This is the middle of a servo motor's frame. It holds the wound stator, joins the two end pieces and sheds the heat. Distances run back from the motor's mounting face.

- End faces at 15.5 and 106.5 mm. The front piece enters a 121 mm bore by 5 mm, the rear piece a 123 mm bore by 4.5 mm, both sealed by O-rings.
- Stator: 122.2 mm across, from 36 to 86 mm, dropped in from behind. It must hold 24.6 N m at 100 °C. A 4 mm pin through the top at 82 mm, 10 mm left of centre seen from the front, guides its keyway.
- Four M5 screws at each end, on a 138 mm circle, at 32°, 122°, 212° and 302° seen from the front, entering up to 12.7 mm.
- Keep clear of M8 bolt heads, 13 mm across, on a 145 mm circle at the corners; stay within a 130 mm square.
- Flat top, 65 mm above the axis, for a sealed box centred at 79 mm: M3 screws on a 41 mm square, entering 4.2 mm.
- Under that box: an 18 x 8 mm lead opening at 95.5 mm, and an M4 earth point at 89 mm, 17 mm off centre on the side away from the pin.
- Coolant spray; 12,000 a year.

Everything along the axis can share one section, so I extrude it in 6063-T6 and saw it to 91 mm. The die gives the ribs, the screw bosses and the recessed corners that clear the bolt heads.

The bore steps 121, 122 and 123 mm toward the rear. The stator passes the rear register, grips in the middle and stops on a 0.5 mm shoulder. One chucking cuts all three bores, so the ends stay true to the stator. The 0.2 mm interference stretches the wall to about 69,000 × 0.2 / 122 = 113 MPa, and heating the housing to 190 °C opens it enough for assembly.

The wall is 4 mm at the middle of each flat, and 3.5 mm where the rear register is cut. The M5 threads are 16 mm deep. The box's M3 holes are drilled only 6.5 mm, which leaves them blind above the bore. The top has no narrow grooves, so a flat gasket can seal there. The earth point gets a 9 mm spot face, kept bare.

The model, in CadQuery:

```python
"""Housing. Origin on the axis at the motor's mounting face, 15.5 mm in front of the part.

Z points to the front, so the brief's distances are negative here; Y is up. The pedestal is the sealed box on the top.
"""

import cadquery as cq
from math import cos, radians, sin

frame = 130
barrel_d = 131
boss_edge = 42.5
rib_grooves = [(17, 19.5), (21.5, 24.5), (26.5, 32)]
rib_r = 0.5
tie_circle, tie_angle = 138, 32
tie_tap_depth, tie_drill_depth = 16, 19
lead_in = 0.5
foot_tap_depth, foot_drill_depth = 5.7, 6.5  # for the pedestal's screws, which enter 4.2
plate_t, flange_step = 11.5, 4
front_register_d = 121
housing_length = 91
housing_front = -plate_t - flange_step
housing_rear = housing_front - housing_length
rear_register_d, rear_register_h = 123, 4.5
lead_slot_at, lead_slot_l, lead_slot_w = -95.5, 18, 8
earth_at, earth_side, earth_spot_d, earth_spot = -89, 17, 9, 0.2  # behind the stack, so that the screw can't bottom on it; the spot face is masked and stays bare
pin_at = -82
pin_side = -10
pin_d = 4
pin_fit = 0.02
stack_front = -36
stator_d = 122
pedestal_at = -79
pedestal_pitch = 41


def polar(d, angle):
    return d / 2 * cos(radians(angle)), d / 2 * sin(radians(angle))


def circle_of(d, count, start=0):
    return [polar(d, start + 360 * k / count) for k in range(count)]


def square_of(pitch):
    return [(u * pitch / 2, v * pitch / 2) for u, v in ((1, 1), (-1, 1), (-1, -1), (1, -1))]


tie_holes = circle_of(tie_circle, 4, tie_angle)
pedestal_holes = [(u, pedestal_at + w) for u, w in square_of(pedestal_pitch)]


def frame_body():
    """The ribbed square with recessed corners. The top keeps only its wide grooves, so that the pedestal seals"""
    rear = cq.Workplane("XY", origin=(0, 0, housing_rear))
    recesses = rear.pushPoints(square_of(2 * boss_edge + frame)).rect(frame, frame).extrude(housing_length)
    for side in (0, 90, 180, 270):
        for near, far in rib_grooves[-1:] if side == 90 else rib_grooves:
            grooves = (
                cq.Workplane("XY", origin=(0, 0, housing_rear))
                .pushPoints([(frame / 2, (near + far) / 2), (frame / 2, -(near + far) / 2)])
                .rect(frame / 4, far - near)
                .extrude(housing_length)
                .rotate((0, 0, 0), (0, 0, 1), side)
            )
            recesses = recesses.union(grooves)
    barrel = cq.Workplane("XY", origin=(0, 0, housing_rear)).circle(barrel_d / 2).extrude(housing_length)
    return (
        cq.Workplane("XY", origin=(0, 0, housing_rear))
        .rect(frame, frame)
        .extrude(housing_length)
        .cut(recesses.cut(barrel))
        .edges("|Z")
        .fillet(rib_r)
    )


def housing_bore():
    """Corners (r, z) from the rear: register, stator seat with its shoulder, front register."""
    front, seat, rear = front_register_d / 2, stator_d / 2, rear_register_d / 2
    mouth = housing_rear + rear_register_h + 1
    return [(rear + lead_in, housing_rear), (rear, housing_rear + lead_in), (rear, mouth), (seat, mouth + 1), (seat, stack_front), (front, stack_front),
            (front, housing_front - lead_in), (front + lead_in, housing_front)]


def top():
    """The top face, seen with X across and Z up; extrusions go down into the housing."""
    return cq.Workplane("XZ", origin=(0, frame / 2, 0))


bore = (
    cq.Workplane("XZ")
    .polyline([(0, housing_rear), *housing_bore(), (0, housing_front)])
    .close()
    .revolve(360, (0, 0), (0, 1))
)
housing = frame_body().cut(bore)

for face, inward in ((housing_front, -1), (housing_rear, 1)):
    for d, depth in ((5, tie_tap_depth), (4.2, tie_drill_depth)):
        housing = housing.cut(
            cq.Workplane("XY", origin=(0, 0, face)).pushPoints(tie_holes).circle(d / 2).extrude(inward * depth)
        )

housing = (
    housing
    .cut(top().center(0, lead_slot_at).slot2D(lead_slot_l, lead_slot_w).extrude(12))
    .cut(top().center(earth_side, earth_at).circle(4 / 2).extrude(12))
    .cut(top().center(pin_side, pin_at).circle((pin_d - pin_fit) / 2).extrude(12))
    .cut(top().center(earth_side, earth_at).circle(earth_spot_d / 2).extrude(earth_spot))
)
for d, depth in ((3, foot_tap_depth), (2.5, foot_drill_depth)):
    housing = housing.cut(top().pushPoints(pedestal_holes).circle(d / 2).extrude(depth))

result = housing
```
